On the front panel of a torch height controller, something has to cover the bare metal and the pressed-in fastener heads, and show the settings of three rotary controls that each turn 300 degrees. The flat of the panel is 82 mm wide and 156.1 mm high, centred 80.5 mm above the unit's underside; measured right and up from the bottom centre, a 31 × 17 mm display filter sits at (0, 128), 12 mm square keys in 12.8 mm panel holes at (-21.5, 107) and (-21.5, 84), and 6 mm shafts in 7 mm holes at (19, 106), (19, 81.5) and (19, 57). It will be wiped clean of workshop dust, and 1,500 are needed a year.

A self-adhesive film does both jobs without screws. I use 0.5 mm PET, cut by laser, which also engraves the scales in the same set-up, so there is no die or printing screen to pay for.

The outline is 81 × 156 mm with 2 mm corners and stays on the flat of the panel, clear of the bends. The height leaves almost no room, so the film must be laid on with care.

The display opening is 31.3 × 17.3 mm, 0.3 mm larger than the filter. Key and shaft openings match the panel's own holes, so no film edge can catch a moving part.

Each control has six ticks, 60 degrees apart from -150 to 150 degrees, which spans its full turn. They run from 7.5 to 10 mm radius, outside the shaft hole. At 0.3 mm deep they leave 0.2 mm of film beneath.

CAD program (CadQuery, mm):

```python
"""Overlay."""

import cadquery as cq

BOX_H = 161
FILM = 0.5
OVERLAY_W, OVERLAY_H, OVERLAY_R = 81, 156, 2
DISPLAY_AT = (0, 128)
FILTER_W, FILTER_H, WINDOW_R, FILTER_PLAY = 31, 17, 1.5, 0.3
KEYS_AT = [(-21.5, 107 - 23 * k) for k in range(2)]
KEY_HOLE = 12.8
POTS_AT = [(19, 106 - 24.5 * k) for k in range(3)]
POT_HOLE = 7
POT_SWING = 150
TICKS, TICK_R0, TICK_R1, TICK_W, TICK_DEPTH = range(-POT_SWING, POT_SWING + 1, 60), 7.5, 10, 0.15, 0.3


def rounded_plates(w, h, r, centres):
    outline = cq.Sketch().rect(w, h).vertices().fillet(r)
    return cq.Workplane("XY").pushPoints(centres).placeSketch(outline).extrude(FILM)


overlay = (
    rounded_plates(OVERLAY_W, OVERLAY_H, OVERLAY_R, [(0, BOX_H / 2)])
    .cut(rounded_plates(FILTER_W + FILTER_PLAY, FILTER_H + FILTER_PLAY, WINDOW_R, [DISPLAY_AT]))
    .cut(rounded_plates(KEY_HOLE, KEY_HOLE, WINDOW_R, KEYS_AT))
    .cut(cq.Workplane("XY").pushPoints(POTS_AT).circle(POT_HOLE / 2).extrude(FILM))
)

for x, y in POTS_AT:
    ticks = (
        cq.Workplane("XY", origin=(x, y, FILM))
        .polarArray((TICK_R0 + TICK_R1) / 2, 90 - POT_SWING, 2 * POT_SWING, len(TICKS))
        .rect(TICK_R1 - TICK_R0, TICK_W)
        .extrude(-TICK_DEPTH)
    )
    overlay = overlay.cut(ticks)

result = overlay
```
